Our robot kit joins by round magnetic faces, and a loose magnet is a swallowing hazard. Design the part that backs up the magnets inside each face. We need 42,000 a year.

Heights are counted down from the face. Eight magnets, 8 across and 2 thick, press into pockets at radius 24, 11.5 degrees to each side of the four diagonals. Their backs lie at 3. Passing like poles push each one back with about 3.5 N.

The face's hollow is 61.8 across at depth 6. At that depth lie the flat backs of four grooves, and a seat at radius 26.8 on each diagonal with a stud 2 across that can be deformed. Screw bosses, 4.8 across, stand at radius 17 on the diagonals and end at 7.2, where other parts bolt on. Four deeper walls, 9.7 wide, run outward from radius 18.5, centred 3.3 to one side of each axis, anticlockwise as seen from the front of the face. On driven faces a ring 22.2 across and 0.8 high enters the middle from behind and must be centred.

The magnets are pressed in already, so this is the second barrier required for safety: if a pocket lets go, the magnet must still have nowhere to move. One ABS moulding backs all eight.

It is a plate 1.2 thick and 60 across, lying at depth 6 on the groove backs and stud seats. That brings its rear flush with the screw bosses at 7.2, so whatever bolts on there also meets the plate. Four slots 10.3 wide, open at the rim, clear the deeper walls; 5.1 holes clear the bosses.

Eight hollow studs, 4.8 outside and 2.6 inside, rise 2.9 toward the magnets and stop 0.1 short. A magnet can shift by that much and no more, and the plate still seats on the face and not on the magnets. Making the studs hollow keeps their walls at 1.1 or less, where solid ones would be 4.8 thick and sink deeply. At nine tenths of the plate's thickness the walls can still leave faint rings on its rear, which are hidden and do no harm.

Straight studs 2.9 high would have none of the 1 degree of draft they need to leave the mould cleanly. So they lean by that much inside and out: the outside narrows from 4.8 at the plate to 4.7 at the tip, the hollow widens from 2.6 to 2.7, and the wall thins from 1.1 to 1.0.

ABS studs come through 2.2 holes and are headed over hot, which leaves no screw to undo. The centre bore is 22.4 and guides the driven ring with 0.1 a side.

The model, in CadQuery:

```python
"""Magnet retainer."""

import math
import cadquery as cq

DRAFT = 1  # degrees, on the studs
PLAY = 0.1  # a side, where two mouldings meet
PLATE_WALL = 1.7
KEY_W = 6.6
PRONG_FROM = 20.3
RIB_H = 4
GROOVE_DEPTH = RIB_H + 0.3
SCREW_R = 17  # four bosses on the diagonals
BOSS_D = 4.8
MAGNET_T = 2
MAGNET_R = 24
MAGNET_SPREAD = 11.5
MAGNET_SKIN = 1
MAGNET_ANGLES = [45 + 90 * k + side * MAGNET_SPREAD for k in range(4) for side in (-1, 1)]  # north and south in turn
STAKE_R = 26.8
STAKE_D = 2
RETAINER_R, RETAINER_BORE, RETAINER_T = 30, 22.4, 1.2
RETAINER_AT = GROOVE_DEPTH + PLATE_WALL


def at_magnets():
    return [(MAGNET_R * math.cos(math.radians(a)), MAGNET_R * math.sin(math.radians(a))) for a in MAGNET_ANGLES]


def make_magnet_retainer():
    """Lies on the backs of the grooves under four heat stakes, and backs each magnet with a hollow stud"""
    stud = RETAINER_AT - MAGNET_SKIN - MAGNET_T - PLAY
    base = cq.Workplane("XY", origin=(0, 0, -RETAINER_AT))
    retainer = (
        base.circle(RETAINER_R)
        .circle(RETAINER_BORE / 2)
        .polarArray(SCREW_R, 45, 360, 4)
        .circle(BOSS_D / 2 + 0.15)
        .polarArray(STAKE_R, 45, 360, 4)
        .circle(STAKE_D / 2 + PLAY)
        .extrude(-RETAINER_T)
    )
    notch = cq.Workplane(
        "XY", origin=(PRONG_FROM - PLATE_WALL - 0.5, KEY_W / 2, -RETAINER_AT - RETAINER_T)
    ).box(16, KEY_W + 2 * PLATE_WALL + 0.3, RETAINER_T, centered=(False, True, False))
    for k in range(4):
        retainer = retainer.cut(notch.rotate((0, 0, 0), (0, 0, 1), 90 * k))

    # the outside narrows toward the tip and the hollow widens
    studs = base.pushPoints(at_magnets()).circle(2.4).extrude(stud, taper=DRAFT)
    hollows = base.pushPoints(at_magnets()).circle(1.3).extrude(stud, taper=-DRAFT)
    return retainer.union(studs.cut(hollows))


result = make_magnet_retainer()
```
